- Backbone of an upright screw slide, used for a loader's lift and for a press. Datum: motor end and back face.
- Stroke 200 mm. The table is 80 long, with a 10 mm buffer at each end.
- Two rails, 9 wide and 295 long, 50 apart, feet at height 23, M3 holes at 20 pitch.
- Ball screw at height 21. Its bearing blocks, 37 wide, stand at height 7: M3 at x ±15.3, y 17, 25 and 288; 4 mm dowels at x ±8, y 25 and 288.
- End plates: M4 at x ±30, height 14; dowels at the motor end at x ±24, height 12.
- Post behind: M4 at x ±23, y 110, 190 and 270; dowels at (-23, 130) and (23, 250).
- Three sensors on the left side, 35 from the middle: M3 at height 7.5, 8 either side of y 47, 74 and 253.
- Worst load: 480 N thrust, with 54 N m on the rails.
- 20 a year.

Length follows from the stroke: 200 + 80 + two buffers of 10 = 300 mm. At 20 a year an extrusion die doesn't pay, so I mill the body from a 6061-T6 block, 70 wide and 24 high.

Rails and bearing blocks must agree with each other, so their seats are cut into one piece. A 38 mm channel leaves a 7 mm floor for the bearing blocks. The rail seats are 1 mm deep. The left rail lies against its shoulder and is the master; the right one has 0.5 mm of room and is set parallel to it.

Every second rail hole gets a screw, eight to a rail. Dowels through the floor place the screw's bearings and take its thrust: 480 N on the fixed block's two 4 mm dowels is 19 MPa in shear. The post is screwed on from behind, so nothing interrupts the front. The sensors' threads are in the left flank.

CAD program (CadQuery, mm):

```python
"""Long body."""

import cadquery as cq

PITCH = {3: 0.5, 4: 0.7}
DOWEL_D = 4
DOWEL_L = 10
DOWEL_PILOT = 3.8
PRESSED = 3.98
LIFT = (-188, 12)
RAIL_W = 9
RAIL_PITCH = 20
STAGE_W = 70
STAGE_H = 24
SEAT = 23
FLOOR = 7
CHANNEL = 38
GAUGE = 50
LONG = 300
BACK_SCREWS = (110, 190, 270)
BACK_GAUGE, BACK_DOWEL = 46, 20
END_DOWEL = (24, 12)
PEDESTAL_DOWEL = 8
END_SCREW = (30, 14)
FIXED_AT = 13
FIXED_L = 16
FAR_AT = 12
PEDESTAL_SCREW = 15.3
SENSOR_Z = 4
SENSOR_HOLES = 16
SENSOR_HOLE_Z = 3.5
BLADE_W = 10
OVERRUN = 2
SENSOR_PITCH = 27
Z_TABLE = 62


def rail_holes(length, pitch=RAIL_PITCH):
    count = int((length - 10) // pitch) + 1
    return [pitch * (k - (count - 1) / 2) for k in range(count)]


def rail_screws(length):
    """A miniature rail is screwed down in every second hole, counted from both ends."""
    holes = rail_holes(length)
    return [s for k, s in enumerate(holes) if min(k, len(holes) - 1 - k) % 2 == 0]


def stage_sensors():
    """Limit, home, limit: the blade's edge reaches a limit sensor just before the table meets its buffer."""
    near, far = Z_TABLE - LIFT[1], Z_TABLE - LIFT[0]
    outside = BLADE_W / 2 - OVERRUN
    return near - outside, near - outside + SENSOR_PITCH, far + outside


def tap(body, face, points, m, depth):
    """A blind thread; its core hole runs three pitches further."""
    core = round(m - PITCH[m], 2)
    return body.copyWorkplane(face).pushPoints(points).cboreHole(core, m, depth, depth + 3 * PITCH[m])


def ream(body, face, points, d, depth):
    """A dowel's hole with its lead-in."""
    return body.copyWorkplane(face).pushPoints(points).cskHole(d, d + 0.6, 90, depth)


# each face looks out of the body; the comment gives its local axes
seat = cq.Workplane("XY", origin=(0, 0, SEAT))  # x, y
floor = cq.Workplane("XY", origin=(0, 0, FLOOR))  # x, y
back = cq.Workplane("YX")  # y, x
near_end = cq.Workplane("XZ")  # x, z
far_end = cq.Workplane("ZX", origin=(0, LONG, 0))  # z, x
sensor_side = cq.Workplane("ZY", origin=(-STAGE_W / 2, 0, 0))  # z, y

piece = cq.Workplane("XY").box(STAGE_W, LONG, STAGE_H, centered=(True, False, False))
piece = piece.cut(
    cq.Workplane("XY", origin=(-(GAUGE + RAIL_W) / 2, 0, SEAT))
    .box(GAUGE + RAIL_W + 0.5, LONG, STAGE_H - SEAT, centered=False)
)  # the master rail lies against the left shoulder
piece = piece.cut(floor.box(CHANNEL, LONG, SEAT - FLOOR, centered=(True, False, False), combine=False))

piece = tap(piece, seat, [(s * GAUGE / 2, LONG / 2 + y) for s in (-1, 1) for y in rail_screws(LONG - 5)], 3, 8.5)

pedestal_rows = (FIXED_AT + FIXED_L / 4, FIXED_AT + 3 * FIXED_L / 4, LONG - FAR_AT)
piece = (
    piece.copyWorkplane(floor)
    .pushPoints([(s * PEDESTAL_SCREW, y) for s in (-1, 1) for y in pedestal_rows])
    .hole(3, FLOOR)
)

piece = tap(piece, back, [(y, s * BACK_GAUGE / 2) for s in (-1, 1) for y in BACK_SCREWS], 4, 10.5)
piece = tap(piece, near_end, [(s * END_SCREW[0], END_SCREW[1]) for s in (-1, 1)], 4, 10.5)
piece = tap(piece, far_end, [(END_SCREW[1], s * END_SCREW[0]) for s in (-1, 1)], 4, 10.5)

# these set the screw's bearings to the rails and take its thrust
dowel_rows = (FIXED_AT + FIXED_L - DOWEL_D, LONG - FAR_AT)
piece = ream(piece, floor, [(s * PEDESTAL_DOWEL, y) for s in (-1, 1) for y in dowel_rows], PRESSED, FLOOR)

# reamed down to the drill's point; a pressed dowel stops there
piece = ream(piece, near_end, [(s * END_DOWEL[0], END_DOWEL[1]) for s in (-1, 1)], PRESSED, DOWEL_L / 2)

# the pilot hole runs on; a pressed dowel stops on the step
back_dowels = [(BACK_SCREWS[0] + BACK_DOWEL, -BACK_GAUGE / 2), (BACK_SCREWS[-1] - BACK_DOWEL, BACK_GAUGE / 2)]
piece = ream(piece, back, back_dowels, PRESSED, DOWEL_L / 2)
piece = piece.copyWorkplane(back).pushPoints(back_dowels).hole(DOWEL_PILOT, DOWEL_L / 2 + 0.6)

sensor_screws = [(SENSOR_Z + SENSOR_HOLE_Z, p + s * SENSOR_HOLES / 2) for p in stage_sensors() for s in (-1, 1)]
piece = tap(piece, sensor_side, sensor_screws, 3, 7)

result = piece
```
